Under the deck of a small tracked robot, something must hold the screws of the foot that anchors the arm's lifting actuator. The datum is the deck's underside, midway between the hull walls.

- The hull walls' inner faces are 260 mm apart. Each has two M6 clearance holes, 16 mm apart fore and aft and 10 mm below the datum; the screws enter by 11 mm.
- Two M6 screws come down through the deck on the middle line, 14 mm apart fore and aft, and reach 19 mm below it.
- At the actuator's limit of 6 kN, acting 30 mm above the deck, these two pull upward with 4.8 kN together.
- Free room: 25 mm ahead and behind, 35 mm down.
- Dry battery bay; 60 a year.

The 4.8 kN pull comes at mid-span, so this is a beam from wall to wall. I saw it from 30 × 20 mm flat bar in 6061-T6, 260 mm long; only drilling and tapping remain.

The 20 mm depth gives the foot's screws their full 19 mm of thread, in holes tapped right through. The 30 mm width takes the screw pairs, 14 mm apart on top and 16 mm apart in the ends. The end holes are 16 mm deep for screws that enter by 11.

Taken alone on two supports, the bar sees 4,800 × 260/4 = 312 N m. Across the tapped holes, 18 mm of width is left, so the stress is 312,000/(18 × 20²/6) = 260 MPa. That is close to yield, about 275 MPa. The pull presses the bar against the deck, which takes a share, and I rely on that at the actuator's limit.

The model, in CadQuery:

```python
"""Deck beam. The origin is the bar's middle, 10 mm below the deck's underside; z is up."""

import cadquery as cq

WALL_Y = 130
BEAM, BEAM_SCREWS = (30, 20), (-8, 8)
FOOT_SCREWS = (-7, 7)


def cross_bar(section, end_screws, thread, depth):
    """Bar from wall to wall along y, tapped at both ends."""
    bar = cq.Workplane("XY").box(section[0], 2 * WALL_Y, section[1])
    for end in ("<Y", ">Y"):
        bar = bar.faces(end).workplane(origin=(0, 0, 0)).pushPoints([(x, 0) for x in end_screws]).hole(thread, depth)
    return bar


part = (
    cross_bar(BEAM, BEAM_SCREWS, 6, 16)
    .faces(">Z")
    .workplane(origin=(0, 0, 0))
    .pushPoints([(x, 0) for x in FOOT_SCREWS])
    .hole(6)
)

result = part
```
